Every ram in our underwater manipulators needs a closed rear end that also anchors it. Take the barrel's end face as datum, with the pin's axis 40 mm behind it.

- **Barrel:** 54 mm outside, 40 mm bore. Its mouth has an M44 × 1.5 internal thread that ends 14.5 mm in, with a smooth lead, 44.8 mm across, ahead of it for an O-ring 41 × 2.
- **Piston:** stops 14 mm inside the barrel. A hub 22 mm across and 9 mm long juts from it toward you.
- **Pin:** runs in a plain bush 30 × 34 × 20 mm, supplied.
- **Hose fitting:** M10 × 1, stands 16 mm high. It must face along the pin. Link plates lie 43.7 mm to each side of the ram's axis.

The ram works at up to 210 bar on the rod's side and 168 bar on the full bore, so it pushes or pulls 21 kN, in seawater. The yearly need is 28.

Closing the barrel, anchoring it and feeding it oil can all be done by one piece. That also fixes the port's direction relative to the pin.

I turn it from 316 bar with its threaded spigot, then mill two flats, the eye and the port.

- **Eye:** 20 mm thick, as wide as the bush, with a 34 mm bore. At 21 kN its net section of about 376 mm² sees 56 MPa, and the bush 35 MPa.
- **Spigot:** 14 mm long, so its end is the piston's stop. About 7.6 mm of thread engages. It bears most when the ram stalls fully out: 168 bar over the O-ring's 44.8 mm seat is 26.5 kN, at roughly 52 MPa shear. The thread's relief doubles as the O-ring's groove, with a close land behind it.
- **Recess:** 24 mm across and 10 mm deep, so the piston's hub never strikes.
- **Port:** spot-faced 24.5 mm from the axis. The fitting then ends at 40.5 mm, clear of the plates by 3 mm.

The rear end is domed, so that it swings freely about the pin.

The model, in FreeCAD:

```python
"""Cylinder base."""

import math
import FreeCAD as App
import Part
from FreeCAD import Vector

Y = Vector(0, 1, 0)
Z = Vector(0, 0, 1)
SIDES = (-1, 1)  # the eye's two faces, along y
OIL_PORT = (10, 1)
LEAD = 0.5  # lead-in chamfer
BORE_D = 40
BARREL_D = 54
CAP_THREAD = (44, 1.5)
SPIGOT_L = 14
CAP_LAND = 2.3
EYE_BORE = 34
EYE_W = 20
PISTON_HUB = (22, 9)
BASE_L = 40
BASE_ROUND = 18
PORT_Z = 9
PORT_R = BARREL_D / 2 - 2.5


def hollow(place, way, steps):
    corners = [(0, steps[0][1]), *steps]
    if steps[-1][0] > 0:
        corners.append((0, steps[-1][1]))
    points = [Vector(r, 0, z) for r, z in corners]
    cutter = Part.Face(Part.makePolygon(points + points[:1])).revolve(Vector(), Z, 360)
    cutter.Placement = App.Placement(Vector(*place), App.Rotation(Z, way))
    return cutter


def drill(place, way, d, depth, blind=False, sink=0):
    """Plain holes; a blind one ends in the drill's point."""
    mouth = [(sink / 2, 0), (d / 2, (sink - d) / 2)] if sink else [(d / 2, 0)]
    return hollow(place, way, [*mouth, (d / 2, depth)] + [(0, depth + 0.3 * d)] * blind)


def tap(place, way, thread, depth):
    m, pitch = thread
    core, end = round(m - pitch + 0.01, 1), depth + 2 * pitch
    return hollow(place, way, [(m / 2, 0), (m / 2, depth), (core / 2, depth), (core / 2, end), (0, end + 0.3 * core)])


CAP_R = CAP_THREAD[0] / 2
CAP_STOP_R = BORE_D / 2 - 2.5
CAP_THREAD_Z = CAP_LAND + 2.65  # a close land backs the O-ring, whose groove is the thread's relief
CAP_SPIGOT = [(BARREL_D / 2, 0), (CAP_R + 0.35, 0), (CAP_R + 0.35, CAP_LAND), (CAP_R - 1.2, CAP_LAND), (CAP_R - 1.2, CAP_THREAD_Z), (CAP_R, CAP_THREAD_Z),
              (CAP_R, SPIGOT_L - 1), (CAP_R - 1, SPIGOT_L), (CAP_STOP_R, SPIGOT_L), (CAP_STOP_R, SPIGOT_L - 1)]


def cylinder_base_profile():
    """Half section in the XZ plane, with the rounded end drawn in."""
    radius = BARREL_D / 2 - 1
    bottom = -BASE_L - BARREL_D / 2
    x, z = BARREL_D / 2 - radius, bottom + radius
    corners = [(BARREL_D / 2, z), *CAP_SPIGOT,
               (PISTON_HUB[0] / 2 + 1, SPIGOT_L - 1), (PISTON_HUB[0] / 2 + 1, SPIGOT_L - PISTON_HUB[1] - 1), (0, SPIGOT_L - PISTON_HUB[1] - 1),
               (0, bottom), (x, bottom)]
    points = [Vector(r, 0, h) for r, h in corners]
    middle = Vector(x + radius * math.sqrt(0.5), 0, z - radius * math.sqrt(0.5))
    arc = Part.Arc(points[-1], middle, points[0]).toShape()
    return Part.Face(Part.Wire([arc, *Part.makePolygon(points).Edges]))


def cap_port():
    return [
        drill((0, BARREL_D / 2, -PORT_Z), -Y, 15, BARREL_D / 2 - PORT_R),
        tap((0, PORT_R, -PORT_Z), -Y, OIL_PORT, 7.5),
    ]


def make_cylinder_base():
    """Eye and port are one piece, so that the port looks along the pin, which lies along y."""
    base = cylinder_base_profile().revolve(Vector(), Z, 360)
    for s in SIDES:
        corner = Vector(-BARREL_D, min(s * EYE_W / 2, s * BARREL_D), -BASE_L - BARREL_D)
        base = base.cut(Part.makeBox(2 * BARREL_D, BARREL_D - EYE_W / 2, BASE_L + BARREL_D - BASE_ROUND, corner))
    cutters = [
        drill((0, EYE_W / 2, -BASE_L), -Y, EYE_BORE, EYE_W, sink=EYE_BORE + 2 * LEAD),
        *cap_port(),
        drill((0, PORT_R, -PORT_Z), -Y, 4, PORT_R),
        drill((0, 0, SPIGOT_L), -Z, 6, SPIGOT_L + PORT_Z + 3, blind=True),
    ]
    for cutter in cutters:
        base = base.cut(cutter)
    return base.removeSplitter()


result = make_cylinder_base()
Part.show(result)
```
